- One part for two places on each leg of a walking exoskeleton. In both it is held by a central M6 countersunk screw and keeps a joint from sliding off its shaft.
- Thigh swivel: the shaft is 18 mm across and ends 0.1 mm beyond a bush flange of 26 mm outside diameter. The part turns against that flange, inside a 26.5 mm bore.
- Knee: it bears on a link with a 17 mm hexagon hole, 19.6 mm over the corners. The shaft ends 0.5 mm below the link's face.
- Load: about 250 N along the shaft at the swivel, from the hanging leg.
- The screw head may not stand out, as clothing passes the knee.
- Indoors, wiped with cleaning agents.
- 400 a year.

Two seats set the diameter. It must cover a hexagon 19.6 mm over its corners and still turn in a 26.5 mm bore. At 25 mm it laps the corners by 2.7 mm and clears the bore by 0.75 mm all round.

The thickness follows from the screw. An M6 countersunk head is about 3.7 mm high, so 4 mm takes it flush. At the swivel, 250 N spreads over the ring between 18 and 25 mm, 236 mm², which is about 1 MPa on the bush flange.

It is turned from 303 stainless bar, which cuts freely and needs no coating that the flange could rub off. The outer rim has a 1 mm chamfer, and tumbling takes off the burrs.

The part in CadQuery (millimetres):

```python
"""End washer."""

import cadquery as cq

CLEAR = {3: 3.4, 4: 4.5, 5: 5.5, 6: 6.6, 8: 9}
WASHER_THICK = 4

result = (
    cq.Workplane("XY")
    .circle(12.5)
    .extrude(WASHER_THICK)
    .faces(">Z")
    .edges()
    .chamfer(1)
    .faces(">Z")
    .workplane()
    .cskHole(CLEAR[6], 2.24 * 6, 90)
)
```
